Each of the two side doors of a press brake has a window through which the operator watches the tools' ends. The door's skin is curved in height only, to a radius of 2743 mm outside, and its opening is an upright oblong with round ends, 675 x 180 mm; a rubber glazing strip lies between skin and pane, needs 4 mm between their edges all round, and has a 3 mm groove for the pane. The pane must be clear, must not break into sharp slivers if a sheet's corner hits it, and is needed 600 times a year.

Glass would have to be bent hot and could splinter, so I use clear acrylic, which breaks into blunter pieces and cuts cleanly by laser. The strip's groove sets 3 mm of thickness.

With 4 mm taken off all round, the pane is 667 x 172 mm. It keeps the round ends, so the strip runs round it without a corner to kink at.

It follows the door's curve, rising about 20 mm over its length. At such a large radius it can be cut flat and curved cold: the stress is 3000 x 1.5 / 2740 = 1.6 N/mm2, too little to craze the sheet. So no mould or oven is needed.

The pane has no holes. The strip alone holds it, which avoids the places where acrylic cracks first, and a scratched pane can be pressed out and replaced. Its outer face stands 0.5 mm proud of the skin.

The part in CadQuery (millimetres):

```python
"""Window pane."""

import cadquery as cq

WING_H = 1274
SIDE_DOOR_W, SIDE_DOOR_EDGE, SIDE_DOOR_BULGE = 740, 25, 100
BULGE_R = ((WING_H / 2) ** 2 + (SIDE_DOOR_BULGE - SIDE_DOOR_EDGE) ** 2) / 2 / (SIDE_DOOR_BULGE - SIDE_DOOR_EDGE)
WINDOW_W, WINDOW_H, WINDOW_Y = 180, 675, 485
PANE = (-2.5, 0.5), 4  # its faces from the skin's outside, and its gap in the opening


def bulge(inside, outside):
    """A ring about the side door's curve, measured from its outer face."""
    # local x points inwards, which keeps the ring's seam away from the window
    plane = cq.Plane(origin=(SIDE_DOOR_BULGE - BULGE_R, 0, 0), xDir=(-1, 0, 0), normal=(0, 1, 0))
    return (
        cq.Workplane(plane)
        .circle(BULGE_R + outside)
        .circle(BULGE_R + inside)
        .extrude(SIDE_DOOR_W)
    )


def window(grow):
    return (
        cq.Workplane("YZ")
        .center(WINDOW_Y, 0)
        .slot2D(WINDOW_H + 2 * grow, WINDOW_W + 2 * grow, 90)
        .extrude(150)
    )


def make_window_pane():
    (inside, outside), gap = PANE
    return window(-gap).intersect(bulge(inside, outside))


result = make_window_pane()
```
